In a skimmer's oil trough the belt passes down through a slot in the floor. The oil beside the slot must not follow it or run out at the front, and the pools on both sides must join behind it.

Datum: floor top z = 0, front edge y = 0, middle x = 0. The trough is 57 wide inside, of 1 mm sheet, with 1 mm bend radii inside and sides 21 high at the front. The slot is 8 wide and runs from the front to y = 76; its front corners are rounded to 13 and its rear corners to 1. A locating tab, 7 wide, hangs from above over the slot's rear end, down to z = 18, and must be guided between the slot's sides there.

The part is welded in, holds standing mineral oil, and meets splashes of coolant. Make 1,500 a year.

One continuous strip can do all of this: it starts at one side wall, crosses the front, runs around the slot and returns to the other side. That leaves no joints between separate walls to leak, and the space behind the slot stays open for the two pools to join.

I use 1 mm stainless 316, like the sheet it is welded to, 21 mm high and so level with the trough's sides at the front. Its face follows the slot's edge exactly, with 13 mm at the mouth and 1 mm at the rear, so the weld runs along one visible edge. The 8 mm between the walls leaves the tab 0.5 mm a side.

The two lower end corners are rounded to 1 mm, to lie in the trough's bends. The rear loop is 76 mm deep and only 8 mm wide, too narrow for an ordinary brake punch, so the laser-cut strip is bent on a multi-slide.

CAD program (build123d, mm):

```python
"""Pocket wall."""

from build123d import *

SHEET = 1.5
FOOT_W = 76
TROUGH_T = 1
TROUGH_H = 22
STANDOFF_L = 8
TROUGH_W = FOOT_W - 2 * (SHEET + STANDOFF_L - TROUGH_T)
BELT_SLOT_W, BELT_SLOT_L, MOUTH_R = 8, 76, 13  # the flared mouth leads in the locating tab and the belt


def folded(t, *corners, radii=None):
    """Section of a sheet whose middle runs through the corners; unless that has radii, the inside radius is one thickness."""
    with BuildSketch(mode=Mode.PRIVATE) as section:
        with BuildLine():
            FilletPolyline(*corners, radius=radii or 1.5 * t)
        trace(line_width=t)
    return section.sketch


m = TROUGH_T / 2
half = [(TROUGH_W / 2 - TROUGH_T, m), (BELT_SLOT_W / 2 + m, m), (BELT_SLOT_W / 2 + m, BELT_SLOT_L + m)]
radii = [MOUTH_R - m, TROUGH_T + m]
with BuildPart() as wall:
    with BuildSketch():
        add(folded(TROUGH_T, *half, *[(-x, y) for x, y in reversed(half)], radii=radii + radii[::-1]))
    extrude(amount=TROUGH_H - TROUGH_T)
    corners = wall.edges().filter_by(Axis.Y).group_by(Axis.Z)[0].sort_by(Axis.X)
    fillet([corners[0], corners[-1]], TROUGH_T)  # these lie in the trough's bends

result = wall.part
```
